- Turns a robot's forearm square to its elbow joint; four wires pass through.
- Datum: the point where both axes meet. The elbow's axis is x, the forearm's z.
- Elbow rim at x = 46.5 mm, 116 mm across. It centres a 111.9 mm flange, 2 mm deep, held by ten M4 screws on a 99 mm circle, the first 18° from z.
- Forearm rim at z = 60.5 mm, 86 mm across. It centres an 81.9 mm flange, 2 mm deep, held by ten M3 screws on a 72 mm circle, the first 18° from −x.
- The screws enter 5.7 and 5 mm beyond the flange faces.
- Each rim takes a 4.5 mm screw head on its edge, which clocks the flange: 7° from the same direction toward −y, its axis 0.5 mm outside the rim.
- Emergency stops load it with 300 N m.
- Coolant mist. 500 a year.

Two round rims of different size, square to each other, need a hollow body that shrinks as it turns. Round sections fan out from the inner corner, from 116 to 86 mm.

The room behind the rims is wider than the 82 and 56 mm openings, so neither a metal core nor a straight cutter gets it out. I cast the part in A356 in a metal die, on a sand core that is shaken out through the openings. A milled one would also start from a 3.3 kg block.

The wall is 5 mm. Near the forearm rim 300 N m gives 300,000 / 24,400 = 12 MPa. The rims are 14 and 12.5 mm thick, so the tapped holes stay blind and no mist follows the threads inside.

Only the rims are machined: recesses of 112 and 82 mm, the threads, and a notch 4.45 mm wide and 1.9 mm deep for each screw head.

The part in CadQuery (millimetres):

```python
"""Elbow bend."""

import math
import cadquery as cq

ELBOW_OFFSET = 123.5  # from the upper arm's axis to the forearm's
PILOT = 2  # depth of the recess that centres a flange
COUPLING_SCREWS = 10
LOCATOR_AT = 7
NOTCH = 4.45
NOTCH_DEPTH = 1.9
STOCK = 1.5
LEAD_IN = 0.5
PITCH = {2: 0.4, 2.5: 0.45, 3: 0.5, 4: 0.7, 5: 0.8, 6: 1, 8: 1.25}
WASHER = {3: (6, 0.5), 4: (8, 0.8), 5: (9, 1)}


def tan(degrees):
    return math.tan(math.radians(degrees))


def tap_lead(m):
    """How far a thread runs on past its screw."""
    return round(1.5 * PITCH[m] + 0.1, 1)


class Size:
    """One size of joint module. Its origin is where the joint's axis meets the port's; z runs from the output to the cap, x to the port."""

    def __init__(self, dia, out, bolt, bolt_length, bolt_circle, flange):
        # outside: barrel, the output's coupling plane
        self.dia, self.out = dia, out
        # coupling: screw, its length and circle, the flange's thickness at rim
        self.bolt, self.bolt_circle = bolt, bolt_circle
        self.port_dia, self.pilot = dia - 2, dia - 6
        self.thread_depth = bolt_length - flange - WASHER[bolt][1] + tap_lead(bolt)


MEDIUM = Size(dia=118, out=77, bolt=4, bolt_length=12, bolt_circle=99, flange=5.5)
SMALL = Size(dia=88, out=64, bolt=3, bolt_length=12, bolt_circle=72, flange=5)
BEND_X, BEND_Z = ELBOW_OFFSET - MEDIUM.out, 60.5  # its two rims, from where the elbow's axis meets the forearm's
BEND_FULLNESS = 2.25  # of its outer curve; 2 would be an ellipse
BEND_WALL, BEND_RIMS, BEND_BORES = 5, (14, 12.5), (82, 56)


def polar(radius, angle):
    return radius * math.cos(math.radians(angle)), radius * math.sin(math.radians(angle))


def circle_of(diameter, count, start=0):
    return [polar(diameter / 2, start + 360 * k / count) for k in range(count)]


def turned(profile):
    """The solid that a profile, a list of (diameter, z), sweeps about z."""
    points = [(diameter / 2, z) for diameter, z in profile]
    return cq.Workplane("XZ").polyline(points).close().revolve(360, (0, 0), (0, 1))


def drilled_depth(thread, depth):
    return depth + 3 * PITCH[thread]


def tapped(thread, depth):
    """A blind tapped hole down from z = 0, with the tap drill's run-on and point."""
    core, deep = thread - PITCH[thread], drilled_depth(thread, depth)
    return turned([(0, 0), (thread, 0), (thread, -depth), (core, -depth), (core, -deep), (0, -deep - core / 2 * tan(20))])


def port_plane(x):
    """The elbow rim's plane, facing out along x; its own x points along z."""
    return cq.Plane(origin=(x, 0, 0), xDir=(0, 0, 1), normal=(1, 0, 0))


def coupling_points(s):
    return circle_of(s.bolt_circle, COUPLING_SCREWS, 180 / COUPLING_SCREWS)


def rim_cut(s):
    """What is machined from a rim at z = 0 that takes a flange: the recess, ten threads and the locating screw's notch."""
    cut = turned([(0, -PILOT), (s.pilot, -PILOT), (s.pilot, -LEAD_IN), (s.pilot + 2 * LEAD_IN, 0), (s.dia + 1, 0), (s.dia + 1, STOCK + 0.5), (0, STOCK + 0.5)])
    hole = tapped(s.bolt, s.thread_depth)
    for x, y in coupling_points(s):
        cut = cut.union(hole.translate((x, y, -PILOT)))
    notch = (
        cq.Workplane("XY")
        .box(8, NOTCH, PILOT, centered=(True, True, False))
        .translate((s.pilot / 2, 0, -NOTCH_DEPTH))
        .rotate((0, 0, 0), (0, 0, 1), LOCATOR_AT)
    )
    return cut.union(notch)


BEND_RIM_PLANES = port_plane(BEND_X), cq.Plane(origin=(0, 0, BEND_Z), xDir=(-1, 0, 0), normal=(0, 0, 1))


def bend_body(wall):
    """Round sections that fan out from the inner corner, from the elbow rim's diameter to the forearm rim's."""
    big, small, sections = MEDIUM.port_dia / 2, SMALL.port_dia / 2, []
    for k in range(7):
        cos, sin = (abs(v) for v in polar(1, 15 * k))
        swell = (sin ** BEND_FULLNESS + cos ** BEND_FULLNESS) ** (-1 / BEND_FULLNESS)
        outer = cq.Vector(BEND_X - (BEND_X + small) * sin * swell, 0, BEND_Z - (BEND_Z + big) * cos * swell)
        inner = cq.Vector(BEND_X - (BEND_X - small) * sin, 0, BEND_Z - (BEND_Z - big) * cos)
        plane = cq.Plane(origin=(outer + inner) * 0.5, xDir=inner - outer, normal=(outer - inner).cross(cq.Vector(0, 1, 0)))
        sections.append(cq.Workplane(plane).circle((outer - inner).Length / 2 - wall).val())
    return cq.Workplane(obj=cq.Solid.makeLoft(sections))


def bend_core():
    """The room in it"""
    room = 200
    between_rims = (
        cq.Workplane("XY")
        .box(room, room, room, centered=(False, True, False))
        .translate((BEND_X - BEND_RIMS[0] - room, 0, BEND_Z - BEND_RIMS[1] - room))
    )
    core = bend_body(BEND_WALL).intersect(between_rims)
    for plane, rim, bore in zip(BEND_RIM_PLANES, BEND_RIMS, BEND_BORES):
        core = core.union(cq.Workplane(plane).workplane(offset=-rim - 1).circle(bore / 2).extrude(rim + 1 + STOCK))
    return core


bend = bend_body(0).cut(bend_core())
for plane, size in zip(BEND_RIM_PLANES, (MEDIUM, SMALL)):
    bend = bend.cut(cq.Workplane(obj=rim_cut(size).val().moved(cq.Location(plane))))

result = bend
```
